- Job: one of two upright side walls of a pedestal that holds a robot's beam over a press.
- Datum: platen top z = 0; x = 0 at the foot's middle pair of bolts.
- The foot's top face is at z = 19 mm and reaches from x = -136 to 140.
- The top plate's underside is at z = 271 mm, from x = -690 to 176. The beam is bolted to it between x = -640 and 130.
- The opposite wall stands parallel, 134 mm clear. Cross walls close the space between them.
- Load, shared by both walls: 740 N travelling out to x = -1,225 mm; the beam's own overhang beyond the column, about 400 N centred at x = -780 mm; in a crash stop, 5.5 kN m at the foot.
- Needed: 400 a year, for indoor use.

The load hangs far out to one side, so the wall is a column and a gusset in one flat piece, with no joint across it where the gusset's bending is greatest. It is laser-cut from 4 mm S235 and welded into the pedestal.

The column is 265 mm wide at the foot. In a crash, two such walls alone see 5.5 kN m / 93,600 mm³ = 59 MPa. The gusset runs 560 mm beyond the column. At its tip the travelling load still bends with 740 N x 535 mm = 396 N m, about half of that at the column, but the beam bolted on top carries this, as it does farther out. So the gusset's lower edge can rise at 18°, from 189 mm deep at the column to 7 mm at the end. At the column, 740 N on a lever of 1,095 mm gives 17 MPa in the two walls. The beam's overhang, 400 N on 650 mm, adds 5.5 MPa, which makes 22.5 MPa.

A 30 mm radius eases the inner corner between column and gusset. The other edge leans out by 8°, which carries the top plate as far as x = 170 mm.

The model, in CadQuery:

```python
"""Pedestal front."""

import math
import cadquery as cq

FOOT_T = 19
PEDESTAL_H = 285
PEDESTAL_W = 142
PEDESTAL_T = 4
TOP_T = 14
COLUMN_X, GUSSET_TIP, GUSSET_ROOT, GUSSET_ANGLE, GUSSET_R, BACK_LEAN = (-130, 135), -690, 82, 18, 30, 8

GUSSET_SLOPE, BACK_SLOPE = math.tan(math.radians(GUSSET_ANGLE)), math.tan(math.radians(BACK_LEAN))
UNDER_TOP, INSIDE = PEDESTAL_H - TOP_T, PEDESTAL_W / 2 - PEDESTAL_T

left, right = COLUMN_X
tip = GUSSET_ROOT + (left - GUSSET_TIP) * GUSSET_SLOPE

side = (
    cq.Workplane("XZ")
    .workplane(offset=INSIDE)
    .polyline(
        [
            (right, FOOT_T),
            (right + (UNDER_TOP - FOOT_T) * BACK_SLOPE, UNDER_TOP),
            (GUSSET_TIP, UNDER_TOP),
            (GUSSET_TIP, tip),
            (left, GUSSET_ROOT),
            (left, FOOT_T),
        ]
    )
    .close()
    .extrude(PEDESTAL_T)
    .edges(cq.selectors.NearestToPointSelector((left, -INSIDE - PEDESTAL_T / 2, GUSSET_ROOT)))
    .fillet(GUSSET_R)
)

result = side
```
